The data of a gear unit must stay readable for its whole life on the side of its painted aluminium case, where a flat field 43 mm long and 36 mm high is free beside cast ribs 1.2 mm high. Nothing loads this field, but the case runs warm, gets wiped and washed, and is full of oil, so its wall may not be pierced to hold anything. Plan for 20,000 a year.

A flat plate without holes answers this, since it can be bonded on and the oil-filled wall stays whole. I blank it from 0.5 mm aluminium 1050-H14 strip and paint it. Paint alone would leave it without data and miss its main purpose, so a laser then marks the lettering, 2 mm high, through the paint to the bare metal, where there is no ink for wiping and washing to wear off. It also gives each plate its own serial number. The model leaves the letters out, since they are only as deep as the paint, and lists their wording in a comment. At 3 mm a line, seven lines take 21 of the 24 mm. At about 1.6 mm a letter, a line of up to 18 takes 29 of the 33 mm. Aluminium grows with the aluminium case as that warms, so the bond sees little shear. At 33 x 24 mm the plate leaves 10 mm of the field's length and 12 mm of its height for placing it by hand. Its 0.5 mm thickness lies below the 1.2 mm ribs, which meet a flat object before the plate does. The corners have a 2 mm radius, so there is no sharp point for a cloth to catch and lift.

The model, in build123d:

```python
"""Rating plate."""

from build123d import *

LABEL = (33, 24)
LABEL_T = 0.5

# Laser-marked through the paint, so not modelled: letters 2 high, a line every 3, up to 18 letters a line
#   (maker and type)
#   (serial number and year)
#   Ratio 14.93
#   94 rpm
#   Max. 130 N m
#   Gear oil 0.45 l
#   Synthetic VG 320


def level(z):
    return Plane.XY.offset(z)


def tapered(sketch, z0, z1, angle=0, mode=Mode.ADD, plane=Plane.XY, round_off=0):
    """Extrudes a sketch from z0 to z1; it narrows by the draft angle on the way."""
    bodies = []
    for face in sketch.faces():
        with BuildPart() as body:
            extrude(level(z0) * face, z1 - z0, dir=(0, 0, 1))
            if angle:
                draft(body.faces().filter_by(Plane.XY, reverse=True), Plane((0, 0, z0), z_dir=(0, 0, z1 - z0)), angle)
            if round_off:
                fillet(body.edges().group_by(Axis.Z)[-(z1 > z0)], round_off)
        bodies.append(plane * body.part)
    add(bodies, mode=mode)


def block(size, radius, z0, z1, at=((0, 0),), angle=0, mode=Mode.ADD, plane=Plane.XY):
    """Pads or pockets with round corners from z0 to z1."""
    with BuildSketch() as section:
        with Locations(*at):
            RectangleRounded(*size, radius)
    tapered(section.sketch, z0, z1, angle, mode, plane)


with BuildPart() as plate:
    block(LABEL, 2, 0, LABEL_T)

result = plate.part
```
